Design the block that joins a drone's frame at one rear corner and, turned over about x, at the front corner of that side. Origin at the frame's centre, x across, y to the tail, z up.

- Side tube: ends at y = 288, centred on x = -143. Cross tube: ends at x = -112, centred on y = 303. Both are 26 x 66 mm inside.
- Cover plates at z = ±35. M5 frame screws pass through plates and tubes on each tube's centre line, 8 and 22 mm from its end.
- Arm hinge: centred at (-209, 350, 7), arm pointing outward and rearward, 35° from x. Its fork seats square to the arm, 32 mm inboard: four M6 on 46 x 30, two 5 mm dowels 46 apart, a cable socket screwed in between them by its M24 x 1.5 thread. The pattern is rolled 10° about the arm, nose side up.
- Vertical M8 leg bolt at (-150, 358).
- Cables reach the socket from the side tube and from behind the cross tube.

Peak load: 590 N upward, 700 mm beyond the hinge. 400 a year.

The fork's face sees 590 N x 0.732 m = 432 N m, which pulls about 4.3 kN on each of the two lower M6 bolts. That asks for strong threads, so the block is milled from 7075-T6, with a 14 mm wall behind the fork.

Two pairs of prongs, 25.6 mm wide and 30 mm long, enter the tubes with 0.2 mm a side for adhesive and carry threaded holes for the frame screws. Each pair leaves 46 mm open between its prongs, so cables pass straight from the side tube. A window through the full height lightens the block and gives the cables room to turn toward the socket. Smaller windows open it to the side tube and to the space behind the cross tube.

The fork's face stays upright, and only its hole pattern is rolled by 10 degrees. Outline, prongs and leg hole are the same from above and below, so the block works turned over.

The model, in CadQuery:

```python
"""Left corner block."""

import math
import cadquery as cq

HINGE_X = 209
HINGE_Y = 350
ARM_ANGLE = 35
STAGGER = 7  # the front arms lie this much under the frame's middle, the rear ones over it
HINGE_ROLL = 10
PITCH = {3: 0.5, 4: 0.7, 5: 0.8, 6: 1, 8: 1.25, 12: 1.75, 16: 1, 24: 1.5}  # M16 and M24 are the fine threads of panel parts
TAP_DRILL = {3: 2.5, 4: 3.3, 5: 4.2, 6: 5, 8: 6.8}
CLEARANCE = {3: 3.4, 4: 4.5, 5: 5.5, 6: 6.6, 8: 8.5}
DOWEL_TIGHT = -0.02
TUBE_W = 30
TUBE_H = 70
BAY_X, BAY_Y, CROSS_END = 128, 288, 112  # inner faces of rails and crossmembers; half a crossmember
RAIL_X, CROSS_Y = BAY_X + TUBE_W / 2, BAY_Y + TUBE_W / 2
PRONG_L, PRONG_W, PRONG_H, PRONG_GAP, PRONG_LEAD, PRONG_SCREWS = 30, 25.6, 65.6, 46, 0.8, (8, 22)  # 0.2 a side for the adhesive
FRAME_HOLES = [(RAIL_X, BAY_Y - d) for d in PRONG_SCREWS] + [(CROSS_END - d, CROSS_Y) for d in PRONG_SCREWS]
CORNER_WALL, CORNER_FACE_WALL, CORNER_R = 7, 14, 6.5
RAIL_WINDOW_W, BAY_WINDOW_Y, BAY_WINDOW_W = 20, 329, 18  # cable ways
FORK_BACK = -32
FORK_BOLTS = [(y, z) for y in (-23, 23) for z in (-15, 15)]
FORK_DOWELS, FORK_DOWEL_D, FORK_DOWEL_L = [(-23, 0), (23, 0)], 5, 16
ARM_SOCKET_D = 24
LEG_X = 150
LEG_Y = 358


def polar(radius, angle):
    return radius * math.cos(math.radians(angle)), radius * math.sin(math.radians(angle))


def plan(along, aside):
    """A point of the rear right corner, from the hinge's middle along the arm and toward its folding side."""
    (ax, ay), (bx, by) = polar(along, ARM_ANGLE), polar(aside, ARM_ANGLE - 90)
    return HINGE_X + ax + bx, HINGE_Y + ay + by


def tapped(size, depth):
    """A blind tapped hole: the thread, the core three pitches further, and the drill's point."""
    core, end = TAP_DRILL[size] / 2, depth + 3 * PITCH[size]
    profile = [(0, 0), (size / 2, 0), (size / 2, -depth), (core, -depth), (core, -end), (0, -end - core * math.tan(math.radians(20)))]
    return cq.Workplane("XZ").polyline(profile).close().revolve(360, (0, 0, 0), (0, 1, 0)).val()


def corner_face():
    """The plane of the fork's seat, facing along the arm, with its X toward the folding side."""
    level, rise = polar(1, HINGE_ROLL)
    return cq.Plane(
        origin=(*plan(FORK_BACK, 0), STAGGER),
        xDir=(*polar(level, ARM_ANGLE - 90), rise),
        normal=(*polar(1, ARM_ANGLE), 0),
    )


CORNER_OUTLINE = [(CROSS_END, BAY_Y), (186, BAY_Y), plan(FORK_BACK, 36), plan(FORK_BACK, -52), (141, 369), (CROSS_END, 345)]
CORNER_WINDOW = [(CROSS_END + CORNER_WALL, BAY_Y + CORNER_WALL), plan(FORK_BACK - CORNER_FACE_WALL, 35), plan(FORK_BACK - CORNER_FACE_WALL, -30), (CROSS_END + CORNER_WALL, 344)]
CORNER_THREAD = 18


def make_right_corner_block():
    """Joins rail and crossmember by two pairs of prongs, and carries fork and leg. Turned over, it serves in front."""
    prongs = (
        cq.Sketch()
        .rarray(1, (PRONG_H + PRONG_GAP) / 2, 1, 2)
        .rect(PRONG_W, (PRONG_H - PRONG_GAP) / 2)
        .reset()
        .vertices()
        .fillet(1)
    )
    rail_window = cq.Sketch().rect(RAIL_WINDOW_W, PRONG_GAP - 2).vertices().fillet(CORNER_R)
    bay_window = cq.Sketch().rect(BAY_WINDOW_W, PRONG_GAP - 2).vertices().fillet(CORNER_R)
    window = (
        cq.Workplane("XY")
        .polyline(CORNER_WINDOW)
        .close()
        .extrude(TUBE_H, both=True)
        .edges("|Z")
        .fillet(CORNER_R)
    )
    thread = tapped(6, CORNER_THREAD)

    block = (
        cq.Workplane("XY")
        .polyline(CORNER_OUTLINE)
        .close()
        .extrude(TUBE_H / 2, both=True)
        .edges("|Z")
        .filter(lambda e: e.Center().x > CROSS_END + 1)
        .fillet(2)
    )
    block = (
        block.copyWorkplane(cq.Workplane("XZ", origin=(RAIL_X, BAY_Y, 0)))
        .placeSketch(prongs)
        .extrude(PRONG_L)
        .edges("<Y")
        .chamfer(PRONG_LEAD)
    )
    block = (
        block.copyWorkplane(cq.Workplane("YZ", origin=(CROSS_END, CROSS_Y, 0)))
        .placeSketch(prongs)
        .extrude(-PRONG_L)
        .edges("<X")
        .chamfer(PRONG_LEAD)
    )
    block = (
        block.cut(window)
        .copyWorkplane(cq.Workplane("XZ", origin=(RAIL_X, BAY_Y, 0)))
        .placeSketch(rail_window)
        .cutBlind(-(CORNER_WALL + 3))
        .copyWorkplane(cq.Workplane("YZ", origin=(CROSS_END, BAY_WINDOW_Y, 0)))
        .placeSketch(bay_window)
        .cutBlind(CORNER_WALL + 3)
    )
    return (
        block.copyWorkplane(cq.Workplane("XY", origin=(0, 0, TUBE_H / 2)))
        .pushPoints(FRAME_HOLES)
        .hole(5)
        .pushPoints([(LEG_X, LEG_Y)])
        .hole(CLEARANCE[8])
        .copyWorkplane(cq.Workplane(corner_face()))
        .pushPoints(FORK_BOLTS)
        .cutEach(lambda loc: thread.moved(loc), True)
        .pushPoints(FORK_DOWELS)
        .hole(FORK_DOWEL_D + DOWEL_TIGHT, FORK_DOWEL_L / 2)
        .pushPoints([(0, 0)])
        .hole(ARM_SOCKET_D, CORNER_FACE_WALL + 1)
    )


result = make_right_corner_block().mirror("YZ")
```
